A spring-loaded conduit slide and a valve block ride on a robot's forearm. One support should carry both, so that they can be built up on the bench and lifted on together.

Datum is the wrist centre: x back along the forearm, y across, z up.
- Forearm: three pads at z = 76, each 26 × 54 mm, with M6 threads at x = 190, 330, 470 and y = 15; its flank lies at y = −70 or further in, and beside the valve block at y = −58 or further in
- Slide's two feet, on top: M5 threads at x = 140 and 504, y = −24 and −52
- Valve block, hung underneath: top at z = 76, x 345 to 516, y −106 to −64; M5 threads at x = 368 and 476, y = −96
- Its three tube fittings, 15 mm across, rise at x = 392, 420, 448, y = −72

Everything together weighs about 4 kg. The conduit pulls along x with up to 154 N, 63 mm above the support. Keep it light. 600 a year.

All the faces that meet here lie at one height, so a flat sheet does the job: the slide stands on it, and the valve block hangs below. I use 3 mm 5052 aluminium, which is light and bends without cracking, laser-cut and powder-coated.

The load sits to one side of the forearm screws, so the free edge would flap. From x = 126 to 338 I bend that edge down into a skirt about 100 mm deep, which stiffens it. Further back the valve block is in the way. There the sheet stays flat and runs out to y = −105 as a shelf, and the block, screwed up against it, does the stiffening.

A 6 mm notch parts skirt and shelf, so that the bend can end without tearing the sheet.

The fittings pass through 22 mm holes, with room for a swivelling elbow. The skirt also has a 26 mm finger hole.

The model, in build123d:

```python
"""Saddle."""

import math
from dataclasses import dataclass
from build123d import *

PITCH = {3: 0.5, 4: 0.7, 5: 0.8, 6: 1, 8: 1.25, 10: 1.5, 12: 1.75, 16: 2}
CLEAR = {3: 3.4, 4: 4.5, 5: 5.5, 6: 6.6, 8: 9, 10: 11, 12: 13.5, 16: 17.5}
SPOT = {3: 7, 4: 9, 5: 11, 6: 12, 8: 16, 10: 22, 12: 26, 16: 34}  # spot faces and counterbores
LEAD_IN = 0.5


def facing(way, x=0.0, y=0.0, z=0.0):
    """The plane through a point that looks along an axis. Sketches read (x, y) on z planes, (x, z) on -y and (y, z) on +x; the opposite planes mirror the second."""
    normal = [0, 0, 0]
    normal["xyz".index(way[1])] = 1 if way[0] == "+" else -1
    return Plane(origin=(x, y, z), x_dir=(0, 1, 0) if way[1] == "x" else (1, 0, 0), z_dir=normal)


def polar(r, angle, about=(0, 0)):
    return about[0] + r * math.cos(math.radians(angle)), about[1] + r * math.sin(math.radians(angle))


def ring(r, count, start=0.0):
    return [polar(r, start + 360 * k / count) for k in range(count)]


def grid(u, v):
    return [(a, b) for a in u for b in v]


def outline(corners, plane=Plane.XY, inset=0.0):
    """A face through anticlockwise corners (u, v, radius), with every side moved in by inset."""
    flat, edges, ends = [Vector(*c[:2]) for c in corners], [], []
    for k, corner in enumerate(corners):
        come, go = (flat[k] - flat[k - 1]).normalized(), (flat[(k + 1) % len(flat)] - flat[k]).normalized()
        turn = math.atan2(come.cross(go).Z, come.dot(go))
        inward = Vector(-(come + go).Y, (come + go).X).normalized()
        tip = flat[k] + inward * (inset / math.cos(turn / 2))
        r = max(corner[2] - math.copysign(1, turn) * inset, min(corner[2], 2)) if len(corner) > 2 and corner[2] else 0
        leg = r * math.tan(abs(turn) / 2)
        ends.append((tip - come * leg, tip + inward * math.copysign(r / math.cos(turn / 2) - r, turn), tip + go * leg))
    for k, (first, middle, last) in enumerate(ends):
        if (last - first).length > 1e-6:
            edges.append(Edge.make_three_point_arc(first, middle, last))
        if (ends[(k + 1) % len(ends)][0] - last).length > 1e-6:
            edges.append(Edge.make_line(last, ends[(k + 1) % len(ends)][0]))
    return plane * Face(Wire(edges))


def prism(corners, plane, low, high, inset=0.0):
    with BuildPart() as body:
        extrude(outline(corners, plane.offset(low), inset), high - low, dir=plane.z_dir)
    return body.part


def turned(profile, plane=Plane.XY):
    """A half section of corners (r, w, radius), revolved about the plane's normal."""
    with BuildPart() as body:
        revolve(outline(profile, Plane(plane.origin, plane.x_dir, -plane.y_dir)), Axis(plane.origin, plane.z_dir))
    return body.part


def folded(path, t, plane, low, high):
    """Sheet of thickness t that lies left of a path of corners, bent to an inner radius of t."""
    flat, near, far = [Vector(*p) for p in path], [], []
    for k, p in enumerate(flat):
        come, go = (flat[max(k, 1)] - flat[max(k, 1) - 1]).normalized(), (flat[min(k + 1, len(flat) - 1)] - flat[min(k + 1, len(flat) - 1) - 1]).normalized()
        turn = math.atan2(come.cross(go).Z, come.dot(go))
        other = p + Vector(-(come + go).Y, (come + go).X).normalized() * (t / math.cos(turn / 2))
        radii = (0, 0) if abs(turn) < 1e-9 else (2 * t, t) if turn > 0 else (t, 2 * t)
        near.append((p.X, p.Y, radii[0]))
        far.append((other.X, other.Y, radii[1]))
    return prism(near + far[::-1], plane, low, high)


@dataclass
class Holes:
    """Like holes, entering a face. kind: drill, ream or tap; spot: diameter of a spot face, cut down to the face from sunk above it."""

    face: Plane
    at: list
    d: float
    depth: float
    kind: str = "drill"
    through: bool = False
    spot: float = 0
    sunk: float = 0
    pitch: float = 0

    @property
    def lead(self):
        return self.pitch or PITCH[self.d]

    @property
    def drill(self):
        steps = 20 if self.d < 14 else 4  # stock drills to the millimetre
        return {"drill": self.d, "ream": self.d - max(0.15, 1 / steps)}.get(self.kind) or round((self.d - self.lead) * steps) / steps

    @property
    def drilled(self):
        return self.depth + (0 if self.through or self.kind == "drill" else 1 if self.kind == "ream" else 3 * self.lead)

    def places(self, lift=0.0):
        return [self.face.location * Pos(u, v, lift) for u, v in self.at]

    def tools(self):
        full = self.depth if self.kind == "tap" else self.drilled
        profile = [(self.d / 2, -full), (self.d / 2, 0)]
        profile += [(self.spot / 2, 0), (self.spot / 2, self.sunk), (0, self.sunk)] if self.spot else [(0, 0)]
        if self.drilled > full:
            profile = [(self.drill / 2, -self.drilled), (self.drill / 2, -self.depth)] + profile
        hole = turned([(0, -self.drilled - (0 if self.through else 0.3 * self.drill))] + profile)
        return [place * hole for place in self.places()]

    def threads(self):
        return [{"male": False, "d": self.d, "pitch": self.lead, "from": list(a.position), "to": list(b.position)} for a, b in zip(self.places(), self.places(-self.depth)) if self.kind == "tap"]


@dataclass
class Seat:
    """A stepped bore below a face: steps of (diameter, depth), each with a lead-in if it is among fits."""

    face: Plane
    steps: list
    fits: tuple = ()

    def tools(self):
        profile, top = [(0, 0)], 0
        for d, depth in self.steps:
            profile += [(d / 2 + LEAD_IN, -top), (d / 2, -top - LEAD_IN)] if d in self.fits else [(d / 2, -top)]
            profile.append((d / 2, -depth))
            top = depth
        return [turned((profile + [(0, -top)])[::-1], self.face)]

    def threads(self):
        return []


def tapped(face, at, size, depth, **more):
    return Holes(face, at, size, depth, "tap", **more)


def bolt_holes(face, at, size, grip, sunk=0):
    return Holes(face, at, CLEAR[size], grip, through=True, spot=SPOT[size] * bool(sunk), sunk=sunk)


def machine(features):
    """Cuts named seats and holes from the piece being built."""
    add([tool for feature in features.values() for tool in feature.tools()], mode=Mode.SUBTRACT)


def flipped(points):
    """Sketch points as the opposite plane reads them."""
    return [(u, -v) for u, v in points]


CENTRE = [(0, 0)]
SADDLE_Z = 76
SADDLE_SCREWS = grid((190, 330, 470), (15,))
CONDUIT_D = 48
SADDLE_T, SADDLE_X, SADDLE_SKIRT_END = 3, (126, 520), 338
SADDLE_TOP = SADDLE_Z + SADDLE_T
SADDLE_PATH = [(-79, -26), (-79, SADDLE_Z), (28, SADDLE_Z)]
CASE_X = (130, 514)
CASE_Y = (-80, 4)
CASE_Z = (84, 181)
CONDUIT_AT = (sum(CASE_Y) / 2, 142)
BLOCK_T = 20
BLOCK_COLLAR = (66, 16)
BLOCK_LOW, BLOCK_HIGH = SADDLE_TOP - CONDUIT_AT[1], CASE_Z[1] - CONDUIT_AT[1]
BLOCK_MIDDLES = (CASE_X[0] + BLOCK_T / 2, CASE_X[1] - BLOCK_T / 2)
GUIDES, GUIDE_D, GUIDE_SUNK = grid((-30, 30), (-32,)), 10, 12
SPRING_D = 64
SPRING_SEAT = 4
BLOCK_CUTS = {
    "bore": Seat(facing("-z"), [(SPRING_D + 2, SPRING_SEAT), (CONDUIT_D + 4, BLOCK_T + BLOCK_COLLAR[1] + 0.5)]),
    "guides": Holes(facing("-z"), flipped(GUIDES), GUIDE_D, GUIDE_SUNK, "ream"),
    "foot": tapped(facing("-y", y=BLOCK_LOW), grid((-14, 14), (BLOCK_T / 2,)), 5, 12),
    "top": tapped(facing("+y", y=BLOCK_HIGH), grid((-32, 32), (-BLOCK_T / 2,)), 4, 9),
}
VALVE_XS = (392, 420, 448)
MANIFOLD_X, MANIFOLD_Y, MANIFOLD_Z = (345, 516), (-106, -64), (8, SADDLE_Z)
GALLERY = (-90, 48)
PORT_Y = -72
VALVE_COIL = 85
SENSOR_PORT = facing("+x", MANIFOLD_X[1], PORT_Y - 2, 24)
G1_8 = (9.73, 0.907)
G1_2 = (20.96, 1.814)
MANIFOLD_CUTS = {
    "inlet": tapped(facing("+x", MANIFOLD_X[1]), [GALLERY], G1_2[0], 14, pitch=G1_2[1]),
    "gallery": Holes(facing("+x", MANIFOLD_X[1]), [GALLERY], 14, 130),
    "supply ports": Holes(facing("-z", z=MANIFOLD_Z[0]), grid(VALVE_XS, (-GALLERY[0],)), 6, GALLERY[1] - MANIFOLD_Z[0]),
    "work ports": Holes(facing("-z", z=MANIFOLD_Z[0]), grid(VALVE_XS, (-PORT_Y,)), 6, 58),
    "valve screws": tapped(facing("-z", z=MANIFOLD_Z[0]), [(x + dx, VALVE_COIL + dy) for x in VALVE_XS for dx, dy in ((-8, 15), (8, -15))], 3, 9),
    "outlets": tapped(facing("+z", z=SADDLE_Z), grid(VALVE_XS, (PORT_Y,)), G1_8[0], 9, pitch=G1_8[1]),
    "saddle screws": tapped(facing("+z", z=SADDLE_Z), grid((368, 476), (-96,)), 5, 10),
    "plate screws": tapped(facing("-y", y=MANIFOLD_Y[0]), [(352, 58), (506, 66)], 4, 9),
    "sensor way": Holes(SENSOR_PORT, CENTRE, 7, MANIFOLD_X[1] - VALVE_XS[-1]),
    "sensor": tapped(SENSOR_PORT, CENTRE, G1_8[0], 9, pitch=G1_8[1]),
}
SADDLE_SHELF = [(SADDLE_SKIRT_END, -70), (SADDLE_SKIRT_END + 6, -70), (SADDLE_SKIRT_END + 6, MANIFOLD_Y[0] + 1, 3), (SADDLE_X[1], MANIFOLD_Y[0] + 1, 3), (SADDLE_X[1], SADDLE_PATH[-1][0], 3), (SADDLE_SKIRT_END, SADDLE_PATH[-1][0])]
SADDLE_UP = facing("+z", z=SADDLE_TOP)
SADDLE_CUTS = {
    "forearm": bolt_holes(SADDLE_UP, SADDLE_SCREWS, 6, SADDLE_T),
    "blocks": bolt_holes(facing("-z", z=SADDLE_Z), grid(BLOCK_MIDDLES, [u - CONDUIT_AT[0] for u, _ in BLOCK_CUTS["foot"].at]), 5, SADDLE_T),
    "manifold": bolt_holes(SADDLE_UP, MANIFOLD_CUTS["saddle screws"].at, 5, SADDLE_T),
    "fittings": Holes(SADDLE_UP, MANIFOLD_CUTS["outlets"].at, 22, SADDLE_T, through=True),
    "finger hole": Holes(facing("-y", y=SADDLE_PATH[0][0] - SADDLE_T), [(276, 47)], 26, SADDLE_T, through=True),
}
NECK_D = 36
HEAD_Z = (66, 134)
AIR_PLATE_Z = 112
HEAD_FLANGE = (88, 102)
HEAD_FLAT = 29
HEAD_PILOT = 3
AIR_PLATE_X, AIR_PLATE_Y, AIR_PLATE_T = (-48, 100), (-44, 44), HEAD_Z[1] - AIR_PLATE_Z
AIR_PLATE = [(AIR_PLATE_X[0], AIR_PLATE_Y[0], 24), (30, AIR_PLATE_Y[0], 12), (54, -20, 12), (AIR_PLATE_X[1], -20, 4), (AIR_PLATE_X[1], AIR_PLATE_Y[1], 6), (AIR_PLATE_X[0], AIR_PLATE_Y[1], 10)]
HEAD_DOWEL = [(-12, 0)]
HEAD_CUTS = {
    "dowel": Holes(facing("-z", z=HEAD_Z[0] + 5), HEAD_DOWEL, 6, 9, "ream"),
    "bracket screws": tapped(facing("+y", y=HEAD_FLAT, z=86), grid((-13, 13), (0,)), 5, 10),
    "plate screws": tapped(facing("+z", z=AIR_PLATE_Z), ring(37, 4, 45), 5, AIR_PLATE_Z - HEAD_FLANGE[1], through=True),
}
AIR_GALLERY, AIR_PITCH = (88, 14, AIR_PLATE_Z + AIR_PLATE_T / 2), 19  # where two galleries cross in the gripper's air plate, which is no part of the saddle
AIR_INLETS = [(AIR_GALLERY[0], AIR_GALLERY[1] + k * AIR_PITCH) for k in (-1, 0, 1)]
AIR_WAYS = [(57 + k * AIR_PITCH, AIR_GALLERY[1]) for k in (-1, 0, 1)]
GAUGE_PORT = facing("+y", -15, AIR_PLATE_Y[1], AIR_GALLERY[2])
GALLERY_MOUTHS = {  # and the depth of each
    "rear": (facing("+x", AIR_PLATE_X[1], *AIR_GALLERY[1:]), 76),
    "front": (facing("-x", AIR_PLATE_X[0], *AIR_GALLERY[1:]), 76),
    "far": (facing("-y", AIR_GALLERY[0], AIR_PLATE[3][1], AIR_GALLERY[2]), 53),
}
AIR_PLATE_CUTS = {
    "pilot": Seat(facing("-z", z=AIR_PLATE_Z), [(NECK_D, HEAD_PILOT + 1)], (NECK_D,)),
    "tie screw": bolt_holes(facing("-z", z=AIR_PLATE_Z), CENTRE, 10, AIR_PLATE_T),
    "air in": tapped(facing("-z", z=AIR_PLATE_Z), flipped(AIR_INLETS), G1_8[0], 9, pitch=G1_8[1]),
    "guide": Seat(facing("+z", z=HEAD_Z[1]), [(NECK_D, 5)], (NECK_D,)),
    "screws": bolt_holes(facing("+z", z=HEAD_Z[1]), HEAD_CUTS["plate screws"].at, 5, AIR_PLATE_T),
    "air out": tapped(facing("+z", z=HEAD_Z[1]), AIR_WAYS, G1_8[0], 9, pitch=G1_8[1]),
    "gauge way": Holes(GAUGE_PORT, CENTRE, 5, AIR_PLATE_Y[1] - AIR_GALLERY[1]),
    "gauge": tapped(GAUGE_PORT, CENTRE, G1_8[0], 9, pitch=G1_8[1]),
}
for name, (mouth, depth) in GALLERY_MOUTHS.items():
    AIR_PLATE_CUTS |= {f"{name} gallery": Holes(mouth, CENTRE, 8, depth), f"{name} plug": tapped(mouth, CENTRE, G1_8[0], 7, pitch=G1_8[1])}

with BuildPart() as saddle:
    add(folded(SADDLE_PATH, SADDLE_T, facing("+x"), SADDLE_X[0], SADDLE_SKIRT_END))
    extrude(outline(SADDLE_SHELF, facing("+z", z=SADDLE_Z)), SADDLE_T)
    machine(SADDLE_CUTS)

result = saddle.part
```
